Four liquids are fed to a cell culture through a single opening in the vessel's lid. Design the body that closes this opening and carries the four feed tubes.

- Lid: 15 mm thick, tapped M20 x 1.5 right through. At the top is a recess 25.4 mm across and 1.6 mm deep for a 20 x 2 mm O-ring.
- Tubes: 4.5 mm outside, permanently joined, with no crevice that could hold culture.
- Each tube takes a silicone hose that measures up to 7 mm across once it is pushed on.
- The nearest fitting on the lid begins 23 mm from the port's centre.
- Inside pressure up to 0.5 bar; steam at 121 °C.
- Comes out of the lid for washing.
- 300 pieces a year.

Four lines have to share one M20 thread, so the spacing of the holes decides this part. They lie on an 11 mm circle. That puts neighbours 11 / √2 = 7.8 mm apart, enough for 7 mm hoses side by side. Outward, 1.0 mm of steel is left at the thread's relief, which is 17.6 mm across; a wider circle would thin it further.

The body is turned from 316 and the holes are drilled in a jig. At 4.6 mm they leave 0.05 mm round each tube, a gap that braze fills over the full 25 mm of length, so no crevice stays.

The 28 mm head covers the 25.4 mm recess and lands on the lid. Steel on steel then sets the O-ring's squeeze at 0.4 of 2 mm, or 20%, however hard the port is tightened. The thread ends 1 mm inside the lid's underside. A 3 mm hole in the head's side takes a pin spanner. The head also has a shallow groove round it.

The model, in CadQuery:

```python
"""Feed port."""

from math import cos, radians, sin
import cadquery as cq

M20 = (20, 1.5)
FEED_D, FEED_H, FEED_STUB, FEED_CIRCLE = 28, 11, 14, 11
FEED_TUBE = 4.5


def polar(r, turn):
    return r * cos(radians(turn)), r * sin(radians(turn))


def stub(d, pitch, length):
    """A male thread down from z = 0 to its tip, with relief and lead-in."""
    root, relief = d - 1.6 * pitch, 2 * pitch
    thread = (
        cq.Workplane("XY", origin=(0, 0, -length))
        .circle(d / 2)
        .extrude(length - relief)
        .faces("<Z")
        .chamfer(0.7 * pitch)
    )
    neck = cq.Workplane("XY", origin=(0, 0, -relief)).circle(root / 2).extrude(relief)
    return thread.union(neck)


FEED_KEY = cq.Plane(origin=(*polar(FEED_D / 2, -130), 7), normal=(*polar(1, -130), 0))

port = (
    cq.Workplane("XY")
    .circle(FEED_D / 2)
    .extrude(FEED_H)
    .faces("<Z")
    .chamfer(0.5)
    .faces(">Z")
    .chamfer(1)
)

groove = (
    cq.Workplane("XY", origin=(0, 0, 2))
    .circle(FEED_D / 2)
    .circle(FEED_D / 2 - 1)
    .extrude(1.5)
)
feed_holes = (
    cq.Workplane("XY", origin=(0, 0, -FEED_STUB))
    .polarArray(FEED_CIRCLE / 2, 61, 360, 4)
    .circle(FEED_TUBE / 2 + 0.05)
    .extrude(FEED_STUB + FEED_H)
)
key_hole = cq.Workplane(FEED_KEY).circle(1.5).extrude(-3)  # for a pin spanner

result = port.cut(groove).union(stub(*M20, FEED_STUB)).cut(feed_holes).cut(key_hole)
```
